This is the seal between a cast electronics box and its flat lid, in a fire cannon where spray gets under the cover.

The box's milled rim is 224 × 94 mm outside, with 7 mm corner radii. The wall is 3.5 mm thick. Eight columns, 9 mm square, thicken it inside, centred at x = ±35 and ±105, y = ±40 from the middle. Each takes an M4 screw down through the lid. The lid is a plain 3 mm aluminium plate of the same outline.

Under the screws, lid and rim should end up 1.6 mm apart. The seal should last for years without care, in damp air and at up to about 60 °C. It must come off whole when someone opens the lid, and go back on without adhesive. Order quantity: 1,000 a year, one per box.

A flat seal between two flat faces can be cut from sheet on a steel-rule die, which suits the quantity and needs no mould. EPDM stands damp and ageing well.

The sheet is 2 mm thick, so closing to 1.6 mm squeezes it by a fifth.

The outline follows the rim. The frame is 12 mm wide, much more than the 3.5 mm wall. The columns reach 11.5 mm in from the edge, so this width covers them fully and the seal runs round both sides of every screw. It also keeps the frame stiff enough to handle in one piece.

Eight holes of 4.5 mm let the screws pass. The screws hold the gasket in place, so it needs neither groove nor glue. The opening is 200 × 70 mm with 7 mm corners.

CAD program (CadQuery, mm):

```python
"""Lid gasket."""

import cadquery as cq

GASKET_FREE = 2
BOX_SIZE = (224, 94, 66)
BOX_R = 7
BOX_SCREW = 4
BOX_PITCH = (70, 80)
BOX_COLUMNS = [(i * BOX_PITCH[0] / 2, j * BOX_PITCH[1] / 2) for i in (-3, -1, 1, 3) for j in (-1, 1)]
LID_GASKET_W = 12
CLEARANCE = {3: 3.4, 4: 4.5, 5: 5.5}


def rounded_plate(length, width):
    return (
        cq.Workplane("XY")
        .rect(length, width)
        .extrude(GASKET_FREE)
        .edges("|Z")
        .fillet(BOX_R)
    )


opening = rounded_plate(*[size - 2 * LID_GASKET_W for size in BOX_SIZE[:2]])

gasket = (
    rounded_plate(*BOX_SIZE[:2])
    .faces(">Z")
    .workplane(origin=(0, 0, 0))
    .pushPoints(BOX_COLUMNS)
    .hole(CLEARANCE[BOX_SCREW])
    .cut(opening)
)

result = gasket
```
